This shaft carries the rotor of a hose-proof stepper motor and drives a belt that pulls with 28 N, 20 mm in front of the mounting face, at up to 0.5 N m and 1,200 rpm. Inward from that face, it passes a rubber lip seal up to 3.6 mm, 5 mm bearings at 5.6 to 10.6 and 38.6 to 43.6 mm, and two iron cores with 5.03 mm bores, each 11.5 mm long, starting at 12.1 and 25.6 mm. The cores turn in the stator's bore with an air gap of only 0.06 mm all round. A ring magnet between the cores makes one a north and the other a south pole; a wall stands at 46.6 mm, from which the shaft keeps 0.5 mm. Outside, the pulley needs a plain 5 mm end, +0/-0.013, standing out 24 mm. Yearly need: 20,000.

Because the shaft runs through both poles of the magnet, a magnetic steel would lead flux past the air gap. Stainless 303 hardly does so, stands up to plain water and turns easily from bar.

The belt bends it most at the front bearing: 28 × 28.1 = 787 N mm, or 64 MPa in a 5 mm section, which leaves ample reserve. Between the bearings, whose centres lie 33 mm apart, the same moment bows it by 787 × 33² / (9√3 × 193,000 × 30.7) = 0.009 mm, about a sixth of the air gap. It can therefore stay one slim bar, 70.1 mm long, without shoulders.

Small steps in diameter do the fitting. The output end is ground to 4.995 mm, so the front bearing slides over it, and the journals to 5.005 mm for a light press. Under each core a straight knurl rises to 5.1 mm and grips the 5.03 mm bore, while the plain journal passes through it. Each core can thus go on from its own end, over its own knurl only. Chamfers of 0.4 mm at the ends protect the seal's lips and start the bearings.

CAD program (CadQuery, mm):

```python
"""Shaft. z = 0 lies in the flange's face. A ground bar with a straight knurl under each core."""

import cadquery as cq

FRONT_L = 8.8
JOINT = 0.8  # gap that each gasket fills
LEAD_IN = 0.3
SHEET = 0.5
STATOR_SHEETS = 60
CORE_SHEETS = 23
MAGNET_T = 2
SPACER_T = 1.5
OUTPUT_D = 4.995  # h6 on this size keeps within NEMA 17's 5 -0.013
JOURNAL_D = 5.005  # h6 on this size: a light press in the bearings
SHAFT_OUT = 24
SHAFT_CHAMFER = 0.4
KNURL_D = 5.1  # over the crests, which rise from the ground bar
END_GAP = 0.5  # how far the shaft can be pushed in before it meets the rear cap
BEARING_W = 5
WAVE_H = 3  # wave spring between the rear bearing and the wall, as fitted; 5.4 when free, 8.3 N/mm: 20 N and 900 MPa as fitted, 24 N and 1090 MPa with the shaft at its stop
STACK_L = STATOR_SHEETS * SHEET
STACK_FRONT = FRONT_L + JOINT
CORE_L = CORE_SHEETS * SHEET
ROTOR_L = 2 * CORE_L + MAGNET_T
ROTOR_FRONT = STACK_FRONT + (STACK_L - ROTOR_L) / 2
CORE_FRONTS = (ROTOR_FRONT, ROTOR_FRONT + CORE_L + MAGNET_T)
FRONT_BEARING = ROTOR_FRONT - SPACER_T - BEARING_W
REAR_BEARING = ROTOR_FRONT + ROTOR_L + SPACER_T
REAR_SHOULDER = REAR_BEARING + BEARING_W + WAVE_H
SHAFT_END = REAR_SHOULDER - END_GAP

output, journal, knurl = OUTPUT_D / 2, JOURNAL_D / 2, KNURL_D / 2
bands = [point for y in CORE_FRONTS for point in ((journal, y), (knurl, y + SHEET / 2), (knurl, y + CORE_L - SHEET / 2), (journal, y + CORE_L))]
shaft = (
    cq.Workplane("XZ")
    .polyline([
        (0, -SHAFT_OUT), (output - SHAFT_CHAMFER, -SHAFT_OUT), (output, SHAFT_CHAMFER - SHAFT_OUT), (output, FRONT_BEARING - LEAD_IN), (journal, FRONT_BEARING),
        *bands, (journal, SHAFT_END - SHAFT_CHAMFER), (journal - SHAFT_CHAMFER, SHAFT_END), (0, SHAFT_END),
    ])
    .close()
    .revolve(360, (0, 0, 0), (0, 1, 0))
)

result = shaft
```
